Design the stub shaft on which one side of a tilting welding head pivots. It also passes the tilt torque from a worm wheel into the head.

All distances run outward from the machined pad on the head's cast iron gearbox:
- 0: pad, with a 25 mm recess 5 deep for centring.
- 9 to 31: worm wheel, bore 36, hub 74 mm across.
- 38.85: inner face of a thrust washer, 30 × 40 mm.
- 41.85 to 56.85: bronze bush, bore 30.
- 58.35 to 59.85: a second such thrust washer, on which the end cap runs.
- 60.15: inner face of an end cap with a 30 mm recess, 4 deep. It is held to your part and keeps the head in place sideways.

At full load the wheel brings in 260 N m and the bush pushes back with 5.6 kN across the shaft. Movement is slow, a quarter turn at most, in dusty air. The wheel must come off for replacement. Quantity: 300 a year.

The diameters step down outward, so it is turned from C45 bar, whose surface wears better against bronze than mild steel.

The flange is 74 mm across and 9 thick, which puts the wheel where it belongs. A 24.97 mm spigot centres it in the pad. Four 9 mm holes let M8 screws pass through wheel and flange into the iron, so one set clamps both and the wheel comes off with it. They sit 27.5 mm from the axis, so 260 N m asks 9.5 kN of friction; four screws of class 12.9 at 25 kN and 0.12 give 12. A 6 mm dowel hole backs them up.

The 36 mm seat continues to 38.85 mm, where its end is the shoulder for the thrust washer. The journal is 29.92 mm, leaving 0.08 of play, and runs on to 64.15 mm to fill the cap's recess. An M8 thread in its end holds the cap.

The worst bending is at the flange: 5.6 kN × 40 mm = 224 N m, or 49 MPa in 36 mm.

CAD program (CadQuery, mm):

```python
"""Near trunnion."""

from math import radians, tan
import cadquery as cq

PLATE_T = 6.35
PLATE_Y = 134
PLATE_OUT = PLATE_Y + PLATE_T
CLEAR = {3: 3.4, 4: 4.5, 5: 5.5, 6: 6.6, 8: 9, 10: 11}
PITCH = {3: 0.5, 4: 0.7, 5: 0.8, 6: 1, 8: 1.25, 10: 1.5, 18: 2.5}
DOWEL = 6
BUSH_PLAY = 0.08
SLIP = 0.03
FLANGE_T = 11
FLANGE_SPIGOT_L = 7  # FLANGE_T and this are of the bush's holder, not of this part; its spigot stands proud of the plate it is screwed to, so that both thrust washers bear on turned faces
JOURNAL = 30
THRUST_T = 1.5
END_PLAY = 0.3
CAP_RECESS = 4
CAP_TAP = 18
CAP_Y = PLATE_OUT + FLANGE_T + THRUST_T + END_PLAY
TRUNNION_D, TRUNNION_T, TRUNNION_SPIGOT, TRUNNION_SPIGOT_L, WHEEL_SEAT = 74, 9, 25, 4, 36
TRUNNION_SCREWS = [(x, z) for x in (-9, 9) for z in (-26, 26)]
TRUNNION_DOWEL = (20, 19)
HEAD_Y = 10
PAD_Y = 103


def drill_point(d):
    return d / 2 / tan(radians(59))


def tap_drill(d):
    return round(d - PITCH[d] + 0.01, 1)


def drill_depth(d, depth):
    """How deep a blind hole is drilled for a thread of that depth."""
    return depth + 2 * PITCH[d]


def tapped_hole(d, depth):
    """A blind thread from z = 0 down, with its drilled end."""
    core, end = tap_drill(d), drill_depth(d, depth)
    return (
        cq.Workplane("XZ")
        .polyline([(0, 0), (d / 2, 0), (d / 2, -depth), (core / 2, -depth), (core / 2, -end), (0, -end - drill_point(core))])
        .close()
        .revolve(360, (0, 0, 0), (0, 1, 0))
    )


NEAR_PAD_Y = PAD_Y - HEAD_Y
INNER_THRUST_Y = PLATE_OUT - FLANGE_SPIGOT_L - THRUST_T
NEAR_SHOULDER, NEAR_TRUNNION_L = INNER_THRUST_Y - NEAR_PAD_Y, CAP_Y + CAP_RECESS - NEAR_PAD_Y


def trunnion(shoulder, length, dowel):
    spigot, seat, journal = TRUNNION_SPIGOT - SLIP, WHEEL_SEAT - SLIP, JOURNAL - BUSH_PLAY
    return (
        cq.Workplane("XY")
        .circle(TRUNNION_D / 2).extrude(TRUNNION_T)
        .edges("%CIRCLE").chamfer(0.5)
        .faces("<Z").workplane().circle(spigot / 2).extrude(TRUNNION_SPIGOT_L)
        .edges("<Z").chamfer(0.5)
        .faces(">Z").workplane().circle(seat / 2).extrude(shoulder - TRUNNION_T)
        .edges(">Z").chamfer(0.5)
        .faces(">Z").workplane().circle(journal / 2).extrude(length - shoulder)
        .edges(">Z").chamfer(1)
        .faces(">Z").workplane().pushPoints(TRUNNION_SCREWS).hole(CLEAR[8])
        .faces(">Z").workplane().pushPoints([dowel]).hole(DOWEL)
    )


result = trunnion(NEAR_SHOULDER, NEAR_TRUNNION_L, TRUNNION_DOWEL).cut(
    tapped_hole(8, CAP_TAP).translate((0, 0, NEAR_TRUNNION_L))
)
```
